A quadcopter's front arm holds one motor out from the body. It is the piece most likely to be bent, so operators change it themselves.

Positions are x outward from the craft's centreline and y rearward from midway between the motor lines, in mm.
- Motor axis at (80, −53.5): four M2 screws from below on a 9 circle, and a clip 4 across that turns below the motor's face. The motor's leads run along the arm.
- The root lies in a 3 gap between two plates, with M2 screws at (24, −40.5) and (11.5, −41.5). It must slide out sideways.
- The opposite arm reaches to x = 0.
- Washers 5 across stand in the gap at (10, −31.5); a camera fitting ends at y = −48.5.
- Loads at the motor: 4 N thrust, 45 N upward in a bad landing.
- It lies in the propeller's stream.
- 600 a year, for left and right.

The landing decides the section. At the outer root screw about 6.9 mm of width remains beside the hole, so 45 N × 57.5 mm / 10.4 mm³ gives about 250 MPa, even with no help from the clamping plates. Aluminium 7075-T6, with a yield near 500 MPa, takes that; 6061 would be close to bending. The arm is routed from 3 mm sheet, which fills the gap.

The waist is only 7 mm wide, to block little of the propeller's stream. It widens to a 14.4 mm pad with a 4.5 mm hole, where the motor's clip turns freely. The tip runs on to a rounded point.

The root's rear edge at y = −34.4 passes the washers by 0.4 mm, so the arm slides out past them. Its end butts on the opposite arm at the centreline, which helps the two screws to keep it from swinging. Everything is flat and cut straight through, so one piece serves both sides, turned over.

The part in FreeCAD (millimetres):

```python
"""Front arm, drawn for the left side. Origin on the motor's axis, at the arm's underside; x runs along the arm toward the body, z up."""

from math import cos, radians, sin, tan
import FreeCAD as App
import Part
from FreeCAD import Vector

M2_CLEAR = 2.2
M2_CLOSE = 2.1
ARM_T = 3.0
FRONT_MOTOR = (80.0, -53.5)
FRONT_SWEEP = 13.5
FRONT_HEADING = 180 - FRONT_SWEEP
FRONT_POST = (11.5, -41.5)
FRONT_NUT = (24.0, -40.5)
ARM_W, PAD_W, PAD_L, ARM_NECK, ARM_POINT, ARM_POINT_R = 7.0, 14.4, 13.0, 15.0, 17.0, 2.0
MOTOR_CIRCLE, MOTOR_RELIEF = 9.0, 4.5  # the 1404 motor mount, four M2 on a 9 mm circle; the shaft's clip turns in the relief
FRONT_WAIST_END = 53.0
FRONT_ROOT = [(18, -34.4, 6), (0, -34.4, 1), (0, -45.2, 1), (24, -45.2, 8)]


def pairs(*points):
    """Each point, and its twin across x = 0."""
    return [(side * x, y) for x, y in points for side in (1, -1)]


def outline(corners):
    """A face from corners (x, y, radius)."""
    points = [Vector(x, y, 0) for x, y, r in corners]
    arcs = []
    for i, (x, y, r) in enumerate(corners):
        p = points[i]
        back = (points[i - 1] - p).normalize()
        ahead = (points[(i + 1) % len(points)] - p).normalize()
        half = back.getAngle(ahead) / 2
        middle = (back + ahead).normalize()
        setback = r / tan(half)
        arcs.append((p + back * setback, p + middle * (r / sin(half) - r), p + ahead * setback))
    edges = []
    for i, arc in enumerate(arcs):
        edges.append(Part.Arc(*arc).toShape())
        edges.append(Part.LineSegment(arc[2], arcs[(i + 1) % len(arcs)][0]).toShape())
    return Part.Face(Part.Wire(edges))


def on_arm(motor, heading, x, y):
    """A point of the plan, in an arm's own coordinates."""
    p = App.Rotation(Vector(0, 0, 1), -heading).multVec(Vector(x - motor[0], y - motor[1], 0))
    return p.x, p.y


MOTOR_HOLES = pairs(*[(MOTOR_CIRCLE / 2 * cos(radians(45)), way * MOTOR_CIRCLE / 2 * sin(radians(45))) for way in (-1, 1)])
motor = FRONT_MOTOR
heading = FRONT_HEADING
waist_end = FRONT_WAIST_END
root = FRONT_ROOT
root_holes = (FRONT_NUT, FRONT_POST)

side = [(-PAD_L / 2, PAD_W / 2, 4), (PAD_L / 2, PAD_W / 2, 4), (ARM_NECK, ARM_W / 2, 12), (waist_end, ARM_W / 2, 8)]
corners = [(-ARM_POINT, 0, ARM_POINT_R), *[(x, -y, r) for x, y, r in side]]
ends = [(*on_arm(motor, heading, x, y), r) for x, y, r in root]
corners += ends + side[::-1]
part = outline(corners).extrude(Vector(0, 0, ARM_T))

holes = [Part.makeCylinder(MOTOR_RELIEF / 2, ARM_T)]
for x, y in MOTOR_HOLES:
    holes.append(Part.makeCylinder(M2_CLEAR / 2, ARM_T, Vector(x, y, 0)))
for x, y in [on_arm(motor, heading, *p) for p in root_holes]:
    holes.append(Part.makeCylinder(M2_CLOSE / 2, ARM_T, Vector(x, y, 0)))

result = part.cut(holes)
Part.show(result)
```
